The tilting camera of a small drone hangs in a forked bracket, split level with the tilt axis. This is the top half. Origin mid-axis, x along the axis, y aft, z up, mm.

- Camera: 24 wide, with journals 6.4 across that reach x = ±13.4.
- Servo shaft: 2 across, x = 10.8 to 15.3, with a flat facing up at z = 0.5. It is glued into the lower half. It must not turn; peak torque is 25 N mm.
- Lower half: meets this one at z = 0, with pilots for 1.4 x 6 screws at (±16.6, 0) and (0, 20.4).
- Leads: seven thin wires come out of the journal at -x and must run aft, hidden, to beyond y = 21.
- Body: 11 of room above the axis. Aft of the camera, each fork must stay within |x| = 12.0 to 17.4 and 4.7 above the axis.

Looks matter, as the sides are on show. The camera unit weighs about 15 g.

Two things decide this half: it must hold the servo's shaft still, and it must hide the wires.

The sides are hollow half drums of 8.4 mm radius with 1.0 mm walls, moulded in ABS. Each inner wall is cut to a half bore of 3.3 radius, which leaves the journal 0.1 mm all round. At +x a block inside the drum surrounds the shaft's upper half. Because the flat faces up, it is this half that bears on it and stops it turning; the screws clamp the block down beside it. The pocket leaves the shaft 0.02 mm all round, enough for it to rock 1.3° either way when dry; the glue takes up that play.

Left solid to the top, the block would be too thick to mould cleanly: 2.8 x 3.6 mm of ABS against 1.0 mm walls would sink and mark the top of the drum. So it is cored from above with a slot 1.6 mm wide, from the screw head's recess to x = 13.45 and down to z = 4.3, which leaves about 1.0 mm at its sides, at its end and over the journal's bore. Below the slot the block stays whole to carry the shaft. It is up to 2 mm thick there, but 4 mm under the drum's top, where a sink doesn't show and the shaft's glue fills it.

At -x there is no block, so the wires can pass the screw's column. The fork arms are hollow and open at their rear ends, and the wires run aft inside one of them.

A cross bar ties the forks together. It is 1.0 mm thick, with an upright rib to z = 4.2 that stiffens it, and it carries the third screw. All three heads seat at z = 2.2, so one length of screw serves.

The model, in CadQuery:

```python
"""Upper bracket."""

from math import radians, tan
import cadquery as cq

RIB = 1.0
DRAFT = 1.0
FINE_DRAFT = 0.6  # ribs, bosses and bores
PLAY = 0.1
SMALL_CLEAR = 1.6
SMALL_HEAD = 3.0
SMALL_BOSS = 3.1
TRUNNION_D = 6.4
TRUNNION_END = 13.4
SERVO_ENDS = (-9.3, 10.8)
SHAFT_D = 2
SHAFT_FLAT = 0.5
SHAFT_END = 15.3
DRUM_X, DRUM_R, DRUM_STEP, DRUM_END, DRUM_CAP_R = 12.3, 8.4, 15.7, 19.3, 5.2
FORK_X, FORK_HALF, FORK_END = (12.5, 17.1), 4.4, 21.6
BRACKET_SCREWS, BRACKET_SEAT = [(16.6, 0), (-16.6, 0), (0, 20.4)], 2.2  # two halves, screwed through the drums
BRACKET_WALL = 1.0
PLATE_FRONT = 18
CUP_D = 4.8


def post(at, d, z0, z1, draft=FINE_DRAFT):
    """A boss or core pin: d across at z1, its free end, and thicker toward z0. A low one needs no draft."""
    height, foot, way = abs(z1 - z0), cq.Vector(at[0], at[1], z0), cq.Vector(0, 0, z1 - z0)
    if not draft or height < 3:
        return cq.Solid.makeCylinder(d / 2, height, foot, way)
    return cq.Solid.makeCone(d / 2 + height * tan(radians(draft)), d / 2, height, foot, way)


def pin(at, d, z0, z1):
    """A plain pin for a small screw's hole."""
    return post(at, d, z0, z1, 0)


def rib(x0, x1, y0, y1, z0, z1, draft=FINE_DRAFT):
    """A rib or pad with these sizes at z1, its free end, and thicker toward z0."""
    grow = abs(z1 - z0) * tan(radians(draft))
    length, width = abs(x1 - x0), abs(y1 - y0)
    return (
        cq.Workplane("XY", origin=((x0 + x1) / 2, (y0 + y1) / 2, z0))
        .rect(length + 2 * grow, width + 2 * grow)
        .workplane(offset=z1 - z0)
        .rect(length, width)
        .loft(ruled=True)
    )


def brick(x0, x1, y0, y1, z0, z1):
    return cq.Workplane("XY", origin=(min(x0, x1), min(y0, y1), min(z0, z1))).box(
        abs(x1 - x0), abs(y1 - y0), abs(z1 - z0), centered=False
    )


def drums(way, wall=0.0):
    """Both side drums with their fork arms, above (way = 1) or below the tilt axis; with wall, their hollows. The leads leave by the upper arms' open ends."""
    x0, x1, r = DRUM_X + wall, DRUM_END - wall, DRUM_R - wall
    step = DRUM_STEP - wall / 2
    return (
        cq.Workplane("XY")
        .polyline([
            (x0, 0), (x1, 0), (x1, 2), (x1 - 0.1, DRUM_CAP_R - wall / 2), (step + 1.6, r - 1.3),
            (step + 0.6, r - 1.1), (step, r), (x0 + 0.15, r), (x0, 2),
        ])
        .close()
        .revolve(360, (0, 0, 0), (1, 0, 0))
        .union(rib(FORK_X[0] + wall + PLAY, FORK_X[1] - wall - PLAY, 3, FORK_END + way * wall, -way, way * (FORK_HALF - wall), DRAFT))
        .intersect(brick(0, 30, -30, 30, 0, way * 20))
        .mirror("YZ", union=True)
    )


def servo_shaft(grow=0.0):
    flat = SHAFT_FLAT + grow
    return (
        cq.Workplane("YZ", origin=(SERVO_ENDS[1], 0, 0))
        .circle(SHAFT_D / 2 + grow)
        .extrude(SHAFT_END - SERVO_ENDS[1] + grow)
        .cut(brick(SERVO_ENDS[1] - 1, SHAFT_END + 1, -2, 2, flat, flat + 2))
    )


def bracket_half(way):
    inside = drums(way, BRACKET_WALL)
    for at in BRACKET_SCREWS[:2]:
        inside = inside.cut(post(at, CUP_D, way * 10, 0))
    inside = inside.cut(rib(DRUM_X, BRACKET_SCREWS[0][0], -1.8, 1.8, way * 10, 0))  # holds the servo's shaft

    length = 2 * TRUNNION_END + 3 * PLAY
    journal = cq.Workplane("YZ", origin=(-length / 2, 0, 0)).circle(TRUNNION_D / 2 + PLAY).extrude(length)
    return drums(way).cut(inside).cut(servo_shaft(0.02)).cut(journal)


def make_bracket_upper():
    x, y = BRACKET_SCREWS[2]
    upper = (
        bracket_half(1)
        .union(brick(-FORK_X[0] - 0.6, FORK_X[0] + 0.6, PLATE_FRONT - 0.5, y + 1.7, 0, BRACKET_WALL))
        .union(rib(-FORK_X[0] - 0.6, FORK_X[0] + 0.6, PLATE_FRONT - 0.4, PLATE_FRONT - 0.4 + RIB, 0.5, FORK_HALF - 0.2))
        .union(cq.Workplane(obj=post((x, y), SMALL_BOSS + 0.2, 0.5, BRACKET_SEAT)))
    )
    for at in BRACKET_SCREWS:
        upper = upper.cut(post(at, SMALL_HEAD, 11, BRACKET_SEAT)).cut(pin(at, SMALL_CLEAR, 3, -1))
    # a slot beside the screw head's recess cores the shaft's block, which would sink if solid; one wall stays at its end and over the journal's bore
    core_end, core_floor = DRUM_X + BRACKET_WALL + 0.15, TRUNNION_D / 2 + PLAY + BRACKET_WALL
    return upper.cut(rib(core_end, BRACKET_SCREWS[0][0], -0.8, 0.8, 11, core_floor))


result = make_bracket_upper()
```
